To raise its mop by 10 mm, a cleaning robot turns a small crank under this part, which joins the tops of two lift posts. The posts stand 80 mm apart, with M3 threads in their ends. The crank's axis crosses the posts' line midway between them. Its 4 mm pin lifts the part's underside, from 3 mm below the crank's axis to 7 mm above it. Measured from the posts' line, the pin reaches from 5.5 mm behind to 1.8 mm ahead. Ahead of it a crank web sweeps 7.6 mm to each side of the axis. The gearmotor's shaft ends 5 mm behind the line, and a sensor's mounting ear comes to 5.4 mm behind it, 23 mm from the crank towards one post. Lifting takes 15 N. A stalled motor gives 0.25 N m on the crank's 5 mm throw: 50 N at half lift, and more towards either end of the half turn. The air is damp. Build rate: 300,000 a year.

Treat it as a beam on two posts with the load in the middle. At stall at half lift, 50 N × 80 / 4 = 1,000 N mm.

The crank sets the width there. The front edge must stay behind the web and the rear edge clear of the shaft, which leaves a waist of 5.5 mm. In 2.5 mm sheet that gives 175 MPa at stall and 52 MPa in normal lifting. In 2 mm sheet the stall figure would be 273 MPa, enough to bend mild steel.

A jam nearer the ends of the lift is worse. At 30° from either end the crank's lever is only 2.5 mm, so with a fixed torque limit the stalled motor pushes with 100 N. That makes 349 MPa and bends the waist. The controller's designer is therefore asked to make the motor's torque limit follow the lever: 0.25 N m at half lift, 0.125 N m at 30° from either end and 0.04 N m over the 9° next to each end. The motor's encoder gives the angle. This holds the push to 50 N outside those 9°. Within them the lever dwindles to nothing, but the pin rises only 0.06 mm, and the strip bends that far under about 11 N. So the push stays within 61 N, or 213 MPa. Ordinary galvanised sheet, DX51D, has no guaranteed yield point. The strip is therefore of galvanised S250GD, which yields at no less than 250 MPa.

The crank's designer is asked to have its pin and journals greased. At a friction of 0.1, lifting takes 0.026 N m at 9° from the top, two thirds of the limit there. Dry, at 0.2, it would take all of it and the motor could stall.

At the posts the strip is 11 mm wide; it is 91 mm long, with 3.2 mm holes for M3 screws. The rear edge stays 1 mm from the shaft's end and 1.4 mm from the sensor's ear.

A flat shape needs one blanking stroke and no bending. Galvanised sheet resists the damp air on its faces. The cut edges stay bare and may rust a little. Tumbling takes off the burrs.

The model, in OpenSCAD:

```openscad
/* Bridge, drawn where it lies in the robot with the mop down: x forward, y to the left, z up from the floor.

The posts' line is at x = -68, the crank's axis at y = -35 and z = 79, and the part's underside at z = 76.
It is of galvanised S250GD, and stands a jam only if the motor's torque limit follows the crank's lever. */

$fn = 96;

CLEAR = 3.2;
LIFT_X = -68;
LIFT_POSTS = [5, -75];
LIFT_BUSH = [62.5, 76];
SERVO_X = -83;
LIFT_Y = -35;
LIFT_SWITCH = [-76.4, -12, 75.5];
CRANK_WEBS = [[7, 9.5], [16.8, 19]];
BRIDGE_T = 2.5;     // thickness
BRIDGE_EDGE = 5.5;  // from a post to the edge
BRIDGE_ROOM = 1;    // room at the end of the lift gearmotor's shaft
N20_SHAFT = 10;

// Polygon with all its corners, outer and inner, rounded to r
module outline(points, r) {
    offset(r = -r) offset(r = 2 * r) offset(delta = -r) polygon(points);
}

POSTS_AT = [for (y = LIFT_POSTS) [LIFT_X, y]];

x0 = LIFT_X - BRIDGE_EDGE;
x1 = LIFT_X + BRIDGE_EDGE;
y0 = LIFT_POSTS[1] - BRIDGE_EDGE;
y1 = LIFT_POSTS[0] + BRIDGE_EDGE;

// It is waisted where the crank's outer web passes, and set back from the gearmotor's shaft and the switch.
waist = SERVO_X + CRANK_WEBS[1][0] - 0.3;
back = SERVO_X + N20_SHAFT + BRIDGE_ROOM;
bridge_corners = [
    [x0, y0], [x1, y0], [x1, LIFT_Y - 15], [waist, LIFT_Y - 9],
    [waist, LIFT_Y + 9], [x1, LIFT_Y + 15], [x1, y1], [x0, y1],
    [x0, LIFT_SWITCH[1] + 10], [back, LIFT_SWITCH[1] + 4], [back, LIFT_Y - 9], [x0, LIFT_Y - 15]
];

module bridge() {
    translate([0, 0, LIFT_BUSH[1]])
        linear_extrude(height = BRIDGE_T)
            difference() {
                outline(bridge_corners, 2);
                for (at = POSTS_AT)
                    translate(at) circle(r = CLEAR / 2);
            }
}

bridge();
```
